Each leg of a robot's pedestal needs a foot that spreads its load on a concrete floor and takes four M20 anchors. The leg is a 160 mm square tube, centred on the foot and closed at its top before the foot is welded on. One 20 mm thick gusset stands in the middle of each side and runs 72 mm out from the tube. When the robot tips, one foot can be pulled up with 65 kN. The floor is hosed down; 800 feet are made a year.

Four anchors share 65 kN, about 16 kN each. I put them in the corners on a 255 mm square, where a socket clears both tube and gussets. That leaves 47.5 mm from the tube's face to the anchor line.

Two anchors then bend the plate with 32.5 kN × 47.5 mm. Over a section 325 mm wide and 25 mm thick that is 46 MPa, even if the gussets did nothing. S235 is ample and welds well.

The blank is cut by laser, 325 mm square. The anchor holes are drilled at 24 mm, which gives the M20 anchors play for holes in concrete that are never quite true. A fifth 24 mm hole in the centre vents the closed tube while it is welded. Both faces are chamfered 1 mm all round, and so are the tops of the anchor holes.

The part in build123d (millimetres):

```python
"""Foot plate."""

import math
from functools import cache
from typing import NamedTuple
from build123d import *

STOCK = 4
LEAD_IN = 1
PLATE_EDGE, PLATE_CORNER_R = 1, 3  # thick plate is chamfered all round on both sides
PITCH = {3: 0.5, 4: 0.7, 5: 0.8, 6: 1, 8: 1.25, 10: 1.5, 12: 1.75, 16: 2, 20: 2.5, 24: 3, 36: 2, 48: 1.5}
CLEAR = {3: 3.4, 4: 4.5, 5: 5.5, 6: 6.6, 8: 9, 10: 11, 12: 13.5, 16: 17.5, 20: 22, 24: 25}
SINK = 2.24  # ISO 10642: the head, in diameters
DOWN = (0, 0, -1)
PLATE_T = 25
FOOT_W = 325
ANCHOR_PITCH = 255
ANCHOR_D = 24


def tangents(circles):
    """(start, end, way) of the straight line from each circle to the next."""
    lines = []
    for (a, ra), (b, rb) in zip(circles, circles[1:] + circles[:1]):
        way = (b - a).normalized().rotate(Axis.Z, math.degrees(math.asin((ra - rb) / (b - a).length)))
        out = Vector(way.Y, -way.X)
        lines.append((a + out * ra, b + out * rb, way))
    return lines


def outline(nodes):
    """The face inside an anticlockwise row of corners, wrapped circles and rounded corners."""
    circles = [(Vector(*node[:2]), node[2] if len(node) == 3 else 0) for node in nodes]
    ways = [line[2] for line in tangents(circles)]
    for k, node in enumerate(nodes):
        if len(node) == 4:
            u, v = -ways[k - 1], ways[k]
            centre = circles[k][0] + (u + v).normalized() * (node[3] / math.sin(math.acos(u.dot(v)) / 2))
            circles[k] = centre, math.copysign(node[3], v.cross(u).Z)
    lines, edges = tangents(circles), []
    for (start, end, way), following in zip(lines, lines[1:] + lines[:1]):
        edges.append(Edge.make_line(start, end))
        if (following[0] - end).length > 1e-6:
            edges.append(Edge.make_tangent_arc(end, way, following[0]))
    return Face(Wire(edges))


def oblong(a, b, r=0):
    """The corners of the rectangle that spans a and b, rounded by r."""
    return [(u, v, 0, r) if r else (u, v) for u, v in ((a[0], b[0]), (a[1], b[0]), (a[1], b[1]), (a[0], b[1]))]


def about(half, middle=0):
    return middle - half, middle + half


def sketch(shape, axis, at):
    """An outline laid across an axis: (y, z) across x, (x, z) across y, (x, y) across z."""
    plane = {"x": Plane.YZ.offset(at), "y": Plane.XZ.offset(-at), "z": Plane.XY.offset(at)}[axis]
    return plane * (shape if isinstance(shape, Face) else outline(shape))


def break_edges(plate, axis=Axis.Z):
    """Chamfers the edges of a plate's two flat sides."""
    sides = plate.faces().sort_by(axis)
    chamfer(sides[0].edges() + sides[-1].edges(), PLATE_EDGE)


class Cut(NamedTuple):
    """A machined round feature, from the middle of its mouth into the metal.

    face: a flat seat; room: a milled recess; pilot: one that locates; bore: a bored seat; spot: a counterbore;
    drill, ream, tap: holes; sink: a countersunk hole for an ISO 10642 screw.
    A face or a floor ends inward at the diameter inner; where that is d, there is no floor."""
    kind: str
    at: tuple
    way: tuple
    d: float
    depth: float = 0
    inner: float = 0


def tap_drill(d, depth):
    """Diameter and depth of the hole under a thread."""
    return round(d - PITCH[d], 1), depth + 3 * PITCH[d]


def drill_point(d):
    return d / 2 / math.tan(math.radians(59))


@cache
def cutter(kind, d, depth):
    """The room that a feature takes, along z from its mouth."""
    r = d / 2
    if kind == "face":
        line = [(r, -STOCK), (r, 0), (0, 0)]
    elif kind in ("pilot", "bore"):
        line = [(r + LEAD_IN, 0), (r, LEAD_IN), (r, depth), (0, depth)]
    elif kind == "sink":
        line = [(SINK * r, 0), (CLEAR[d] / 2, SINK * r - CLEAR[d] / 2), (CLEAR[d] / 2, depth), (0, depth)]
    elif kind == "tap":
        core, deep = tap_drill(d, depth)
        line = [(r, 0), (r, depth), (core / 2, depth), (core / 2, deep), (0, deep + drill_point(core))]
    else:
        line = [(r, 0), (r, depth), (0, depth + drill_point(d) * (kind in ("drill", "ream")))]
    return Solid.revolve(sketch([(0, line[0][1]), *line], "y", 0), 360, Axis.Z)


def facing(at, way):
    """The place whose z points along way."""
    return Plane(at, z_dir=way).location


def machine(cuts):
    add([cutter(c.kind, c.d, c.depth).moved(facing(c.at, c.way)) for c in cuts], mode=Mode.SUBTRACT)


def level(points, z):
    return [(x, y, z) for x, y in points]


def holes(kind, points, way, d, depth):
    return [Cut(kind, p, way, d, depth) for p in points]


ANCHORS = level(oblong(about(ANCHOR_PITCH / 2), about(ANCHOR_PITCH / 2)), PLATE_T)
ANCHOR_CUTS = holes("drill", ANCHORS, DOWN, ANCHOR_D, PLATE_T + 2)


def foot_blank():
    with BuildSketch() as blank:
        RectangleRounded(FOOT_W, FOOT_W, PLATE_CORNER_R)
        Circle(ANCHOR_D / 2, mode=Mode.SUBTRACT)  # vents the leg
    return blank.face()


with BuildPart() as plate:
    extrude(foot_blank(), PLATE_T)
    break_edges(plate)
    machine(ANCHOR_CUTS)
    chamfer(plate.edges(Select.LAST).group_by(Axis.Z)[-1], PLATE_EDGE)

result = plate.part
```
